At the top of a vacuum interrupter this part joins three others: a steel cap, a bellows and a plastic guide. Heights are from the cap's outer face. The cap's floor is 1.5 mm thick, with a 55 mm hole, and the part enters it from inside. The bellows ends in a cuff 56 mm across and 2 mm long, its top at -3 mm. Both of these joints are vacuum-tight and made in a furnace. The guide comes later, from above, and must stay for good: its flange is 43.8 mm across and lies from 4.5 to 7 mm, and below it a sleeve up to 35 mm across has eight ribs, 2.56 mm wide, that reach 20 mm from the axis. When a fitter tightens the terminal, the ribs bring the spanner torque into this part. 12,000 a year are required.

The vacuum joints and the torque call for a solid ring, turned from 304L tube. Its body is 54.8 mm across and rises 7 mm above the cap. Inside the cap a flange 60 mm across laps the floor for brazing. Under the flange a socket, 56.08 mm in bore and 2 mm deep, takes the bellows' cuff.

The bore is 35 mm, with a 44 mm recess, 2.5 mm deep, for the guide's flange. Eight broached notches, 2.5 mm wide, grip the ribs with 0.06 mm of interference, so the torque passes without play. They run right through, as a broach needs, and reach 20.5 mm from the axis, 0.5 mm past the ribs.

Plastic would not survive the furnace, so the guide is locked in cold. A thin lip on the top face is rolled inward over its flange to a 42 mm bore.

The model, in build123d:

```python
"""Collar. Passes the cap from inside; its flange is the socket of the bellows' upper cuff, and its lip is rolled over the guide."""

from build123d import *

CAP_T = 1.5
BRAZE_PLAY, PIERCED_PLAY = 0.08, 0.2  # off a brazed spigot in a bored hole and in a pierced one
EDGE = 0.5
BELLOWS_D = 56
CUFF_L, SOCKET_D = 2, BELLOWS_D + BRAZE_PLAY
COLLAR_D, COLLAR_H, COLLAR_R = 55, 7, 1.5
LIP_BORE, LIP_T = 42, 0.6
COLLAR_BORE, COLLAR_FLANGE_D, COLLAR_FLANGE_T = 35, 60, 1.5
SOCKET_Z = -CAP_T - COLLAR_FLANGE_T
NOTCHES, NOTCH_W, NOTCH_REACH = 8, 2.5, 20.5
GUIDE_D = 44
GUIDE_T = 2.5
ROOT_R = 0.6
UP = (Align.CENTER, Align.CENTER, Align.MIN)
DOWN = (Align.CENTER, Align.CENTER, Align.MAX)


def rims(part, level):
    """The round edges at one level of a part, counted from its bottom, smallest first."""
    return part.edges().filter_by(GeomType.CIRCLE).group_by(Axis.Z)[level].sort_by(SortBy.RADIUS)


def at_notches(radius):
    return PolarLocations(radius, NOTCHES, start_angle=180 / NOTCHES)


rolled = True

lip = GUIDE_D / 2 + LIP_T
lip_bore = (LIP_BORE if rolled else GUIDE_D) / 2
lip_h = LIP_T * (lip**2 - (LIP_BORE / 2)**2) / (lip**2 - lip_bore**2)
with BuildPart() as collar:
    with Locations((0, 0, -CAP_T)):
        Cylinder((COLLAR_D - PIERCED_PLAY) / 2, CAP_T + COLLAR_H, align=UP)
        Cylinder(COLLAR_FLANGE_D / 2, COLLAR_FLANGE_T + CUFF_L, align=DOWN)
    fillet(rims(collar, -1), COLLAR_R)
    with Locations((0, 0, SOCKET_Z)):
        Cylinder(SOCKET_D / 2, CUFF_L, align=DOWN, mode=Mode.SUBTRACT)
    with Locations((0, 0, COLLAR_H)):
        CounterBoreHole(COLLAR_BORE / 2, GUIDE_D / 2, GUIDE_T)
    chamfer(rims(collar, 3)[0], ROOT_R)
    with BuildSketch(Plane.XY.offset(COLLAR_H)):
        Circle(lip)
        Circle(lip_bore, mode=Mode.SUBTRACT)
    extrude(amount=lip_h)
    if rolled:
        fillet(rims(collar, -1)[-1], EDGE)
    with at_notches(NOTCH_REACH / 2):
        Box(NOTCH_REACH, NOTCH_W, 2 * COLLAR_H, mode=Mode.SUBTRACT)

result = collar.part
```
